Between a rover's body and its right-hand rocker, a beam end, a stub axle and a turning hub lie bare. A cover is wanted that hides them and leads two cables out to the wheels.

Distances run outward from a plane 0.3 mm clear of the body's side, on the rocker's axis:
- beam end: 20 mm long by 40 high, reaching 13.7 mm out, with an M5 slot nut in its underside at 7.2 mm;
- axle flange: 34 mm across, from 13.7 to 21.7 mm;
- turning hub: 22 mm across from 22.7 mm, widening to 38 mm at 47.2 mm;
- cables: they leave the body 26 mm behind the axis, with plugs that need a 13 × 16 mm opening, and must climb over the rocker.

It bears no load but knocks, sits in mud and rain, and is wanted 50 times a year.

The cover carries nothing, so light printed PETG with 30% infill will do. Elliptical sections shrink from 100 × 72 mm at the body to 42 × 39 mm at the tip. The tip ends at 46.2 mm, 1 mm short of the hub's wide flange.

A close socket, 20.4 × 40.2 mm, seats it on the beam and stops it turning, so one M5 screw from below is enough. The screw's head sinks until 3.9 mm of plastic is left to clamp. A 35 mm bore clears the axle flange. It starts at the body's end, so that the cover slides on over the flange, and leaves the socket's side walls 5.9 mm high at top and bottom. Beyond it, a 23.5 mm bore leaves 0.75 mm round the turning hub.

The cable way keeps the full 13 × 16 mm, so plugs pass through it. It rises outward at 32°, which starts the cables on their climb, and its outer part opens to the rear.

It prints standing on its tip.

CAD program (build123d, mm):

```python
"""Right side cone."""

from functools import cache
from math import cos, radians, sin
from build123d import *

CLEAR = {2: 2.2, 2.2: 2.7, 2.5: 2.7, 3: 3.4, 4: 4.5, 5: 5.5}
SINK_M5 = 10.5
NUT_GRIP = 4
CELL = 20
CROSS_HALF = 116
WHEEL_LEAD_X = -26
LEAD_WAY = (13, 16)
CONE = [(102.3, 50, 36), (114, 45, 33.5), (128, 37, 29), (140, 28, 24), (148.5, 21, 19.5)]  # station (distance out from the rover's middle plane, as in CROSS_HALF, CONE_BOLT and PIVOT_START), half length, half height
CONE_BOLT = 109.5
AXLE_FLANGE_D = 34
PIVOT_START = 125
PIVOT_D = 22
AXES = {"x": (1, 0, 0), "y": (0, 1, 0), "z": (0, 0, 1)}
CUT = Mode.SUBTRACT


def across(axis, at):
    """The sketch plane square to an axis; it carries the other two coordinates in their usual order."""
    return {"x": Plane.YZ.offset(at), "y": Plane.XZ.offset(-at), "z": Plane.XY.offset(at)}[axis]


def prism(sketch, axis, start, end, mode=Mode.ADD):
    """Extrudes a sketch along an axis, from start to end."""
    extrude(across(axis, min(start, end)) * sketch, amount=abs(end - start), dir=AXES[axis], mode=mode)


def rounds(d, points):
    with BuildSketch() as sketch:
        with Locations(*points):
            Circle(d / 2)
    return sketch.sketch


def pad(u0, u1, v0, v1, r=0):
    """A rectangle between its limits, with round corners if r is given."""
    with BuildSketch() as sketch:
        with Locations(((u0 + u1) / 2, (v0 + v1) / 2)):
            RectangleRounded(abs(u1 - u0), abs(v1 - v0), r) if r else Rectangle(abs(u1 - u0), abs(v1 - v0))
    return sketch.sketch


def holes(axis, start, end, d, points=((0, 0),)):
    prism(rounds(d, points), axis, start, end, CUT)


def lead_way():
    wide, high = LEAD_WAY
    return pad(-wide / 2, wide / 2, -high / 2, high / 2, 3)


LEAD_RISE = 32  # the wheel leads climb through the side cones at this angle


def side_cone(side):
    """z runs outward from a plane 0.3 clear of the body's side; y is upright."""
    root = CONE[0][0]
    with BuildPart() as part:
        for station, half_length, half_height in CONE:
            with BuildSketch(Plane.XY.offset(station - root)):
                Ellipse(half_length, half_height)
        loft()
        # Socket on the cross beam, room for axle and hub
        prism(pad(-CELL / 2 - 0.2, CELL / 2 + 0.2, -CELL - 0.1, CELL + 0.1), "z", 0, CROSS_HALF - root, CUT)
        holes("z", 0, PIVOT_START - root, AXLE_FLANGE_D + 1)
        holes("z", 0, CONE[-1][0] - root, PIVOT_D + 1.5)
        holes("y", -CONE[0][2], 0, CLEAR[5], [(0, CONE_BOLT - root)])
        holes("y", -CONE[0][2], -CELL - NUT_GRIP, SINK_M5, [(0, CONE_BOLT - root)])
        # The wheel leads' way, behind the axle; its mouth opens to the rear
        climb = Plane((-side * WHEEL_LEAD_X, 0, 0), x_dir=(1, 0, 0), z_dir=(0, sin(radians(LEAD_RISE)), cos(radians(LEAD_RISE))))
        extrude(climb.offset(-8) * lead_way(), 64, mode=CUT)
        extrude(climb.offset(20) * pad(0, side * CELL, -LEAD_WAY[1] / 2, LEAD_WAY[1] / 2), 36, mode=CUT)
    return part.part


@cache
def make_right_side_cone():
    return side_cone(-1)


result = make_right_side_cone()
```
